- Rinses sludge off an auger by spraying down into the mouth of its hood. Datum: the middle of the hood.
- Two clamps for 21.3 mm pipe, each 30 mm wide, sit 280 mm to either side.
- Water enters at the far end, 319 mm from the middle, through a welded socket that laps 8 mm over a 21.3 mm pipe.
- The near end is closed by a welded plug, and may reach 400 mm.
- Supply: 20 bar at most. About 17 L/min is left for this part, and the spray should be even over the middle 500 mm.
- The clamps are stainless steel.
- Dirty fresh water outside, mains or pond water inside.
- 60 a year.

Clamps and socket both take standard 1/2 inch pipe, so the bar is just that: 304 pipe, 21.3 × 2 mm, sawn to 700 mm and drilled. Separate nozzles would add threads and welds for no gain here. At 20 bar the wall sees 2 × 21.3 / 4 = 11 MPa.

Six holes of 1.5 mm stand 100 mm apart, from 250 mm on one side of the middle to 250 mm on the other. They all point down. Each passes about 3 L/min, which leaves at roughly 28 m/s. Holes this small don't pass the grit and weed in pond water, and the welded plug can't be opened to flush the pipe. So the designer of the water supply is asked for a strainer of 0.5 mm mesh, a third of a hole's width, at the shore end of the hose. It has to bear 20 bar and pass 35 L/min, because the robot's other jets hang on the same hose. Its screen is rinsed when the spray weakens. Until the strainer is fitted, the bar runs on mains water only.

An even spray needs a pipe much wider than its jets. The 17.3 mm bore has 235 mm² against 10.6 mm² for all six holes, so the last jet gets nearly the pressure of the first. The outer holes lie 15 mm inside the clamps' edges, so no jet is covered.

The model, in build123d:

```python
"""Spray bar. It runs along Z from its near end, which lies 381 mm from the middle of the hood; +Y points down."""

import math
from build123d import *

Y = Vector(0, 1, 0)
Z = Vector(0, 0, 1)
DRILL_POINT = 118
PIPE_D, PIPE_WALL = 21.3, 2
JET_D = 1.5  # three times the mesh of the strainer ashore
BAR_Y0 = -381
BAR_L = 700
BAR_JETS = 6
BAR_JET_STEP = 100


def at(point, z=Z, x=None):
    """The place whose origin is point and whose axes are z and x."""
    return Location(Plane(origin=point, x_dir=x, z_dir=z))


CUT = Mode.SUBTRACT


def half_section(*corners):
    """Half the section of a round piece: corners are (diameter, z) or (diameter, z, chamfer)."""
    points, outline = [Vector(c[0] / 2, c[1]) for c in corners], []
    for k, (corner, p) in enumerate(zip(corners, points)):
        neighbours = (points[k - 1], points[(k + 1) % len(points)])
        outline += [p + (q - p).normalized() * corner[2] for q in neighbours] if len(corner) > 2 else [p]
    with BuildSketch(Plane.XZ) as section:
        with BuildLine():
            Polyline(*outline, close=True)
        make_face()
    return section.sketch


def hole(start, along, d, depth, **more):
    """A drilled hole; depth is that of the full diameter."""
    return {"at": Vector(start), "along": Vector(along).normalized(), "d": d, "depth": depth, **more}


def drill_point(d):
    return d / 2 / math.tan(math.radians(DRILL_POINT / 2))


def drill(holes):
    for h in holes:
        point = drill_point(h["d"])
        wide, deep, lead = h.get("tap", h.get("ream", h["d"])), h.get("tap_depth", h["depth"]), h.get("lead", 0)
        mouth = [(h["countersink"] + 2 * lead, -lead), (wide, (h["countersink"] - wide) / 2)] if "countersink" in h else [(wide, -lead)]
        floor = [(wide, deep), (h["d"], deep)] if deep < h["depth"] else []
        cutter = half_section((0, -lead), *mouth, *floor, (h["d"] if floor else wide, h["depth"]), (0, h["depth"] + point))
        add(at(h["at"], h["along"]) * Solid.revolve(cutter.face(), 360, Axis.Z), mode=CUT)


BAR_HOLES = [hole((0, PIPE_D / 2, (k - (BAR_JETS - 1) / 2) * BAR_JET_STEP - BAR_Y0), -Y, JET_D, PIPE_WALL + 1) for k in range(BAR_JETS)]
d = PIPE_D
wall = PIPE_WALL
length = BAR_L
holes = BAR_HOLES

with BuildPart() as pipe:
    with BuildSketch():
        Circle(d / 2)
        Circle(d / 2 - wall, mode=CUT)
    extrude(amount=length)
    drill(holes)

result = pipe.part
```
